On top of a binnacle's glazed hood stands a short tube, 119 mm outside with a 1 mm wall, that lets warm, damp air out through twelve 4 mm holes centred 6 mm below its top edge. A lid is wanted that closes the tube, keeps rain and spray off the holes and still lets them breathe. It is soldered to the tube's top edge and should rise no more than 35 mm above it. Crew will use it as a handhold, with 300 N in any direction. It is the most visible part of a bright, traditional instrument, stands in salt air and may not be magnetic. The yearly number is 100.

The lid has to overhang the holes without choking them. It is a stepped dome, 140 mm across, whose edge hangs about 14 mm below the tube's top, while the holes end 8 mm below it. The edge turns in to 66.2 mm radius, which leaves 6.7 mm all round the tube for air and stiffens the rim.

I spin it from 1 mm brass C260. The turned-in edge would trap a solid mandrel, so the mandrel is split. The steps have rounded corners, as spinning needs. The rim's cut edge is the lowest part of the lid, just where fingers hook under it and pull, and left square it could cut them. Both its corners are therefore rounded to 0.5 mm radius, half the sheet, before the lid is soldered on.

Inside, a slope of about 39° meets the tube's edge, so the lid centres itself for soldering. Its top is 25 mm above that edge. A 300 N side pull there puts about 300 / (π × 59.5) = 1.6 N on each millimetre of the seam in shear, and 0.7 N from tipping, which is little for solder.

CAD program (FreeCAD, mm):

```python
"""Cap, drawn upside down: z = 0 is the inside of its top, z runs down, and the tube's top edge comes at z = 24."""

import math

import FreeCAD as App
import Part
from FreeCAD import Vector

CAP_T = 1
CAP = [(0, 0, 0), (15, 0, 40), (27, 8, 3), (50, 16, 55), (72, 34, 4), (66, 37.5, 0)]  # inside, down from the top


def outline(rows, amount=0):
    """The points of the line through the rows, with its corners rounded, moved to its right by the amount.

    Each corner gives the start, middle and end of its arc.
    """
    corners = [Vector(x, 0, z) for x, z, _ in rows]
    ways = [(b - a).normalize() for a, b in zip(corners, corners[1:])]

    def beside(point, way):
        return Vector(point.x + amount * way.z, 0, point.z - amount * way.x)

    points = [beside(corners[0], ways[0])]
    for corner, row, way_in, way_out in zip(corners[1:-1], rows[1:-1], ways, ways[1:]):
        radius = row[2]
        half = way_in.getAngle(way_out) / 2
        reach = radius * math.tan(half)
        middle = corner + (way_out - way_in).normalize() * (radius / math.cos(half) - radius)
        points += [
            beside(corner - way_in * reach, way_in),
            beside(middle, (way_in + way_out).normalize()),
            beside(corner + way_out * reach, way_out),
        ]
    points.append(beside(corners[-1], ways[-1]))
    return points


def draw(points):
    """Draw the lines and arcs of an outline, from its first point on."""
    edges = []
    last = points[0]
    for start, middle, end in zip(points[1:-1:3], points[2:-1:3], points[3:-1:3]):
        edges.append(Part.LineSegment(last, start).toShape())
        edges.append(Part.Arc(start, middle, end).toShape())
        last = end
    edges.append(Part.LineSegment(last, points[-1]).toShape())
    return edges


rows = CAP
thickness = CAP_T

# The rim's cut edge is a full round, for the fingers that hook under it: the sheet's two faces end half its thickness short of the tip
tip = outline(rows, thickness / 2)[-1]
(bend_x, bend_z, _), (end_x, end_z, _) = rows[-2:]
back = thickness / 2 / math.hypot(bend_x - end_x, bend_z - end_z)
rows = [*rows[:-1], (end_x + back * (bend_x - end_x), end_z + back * (bend_z - end_z), 0)]

inside = outline(rows)
outside = outline(rows, thickness)[::-1]

edges = draw(inside)
edges.append(Part.Arc(inside[-1], tip, outside[0]).toShape())
edges += draw(outside)
edges.append(Part.LineSegment(outside[-1], inside[0]).toShape())
profile = Part.Face(Part.Wire(edges))

result = profile.revolve(Vector(0, 0, 0), Vector(0, 0, 1), 360)
Part.show(result)
```
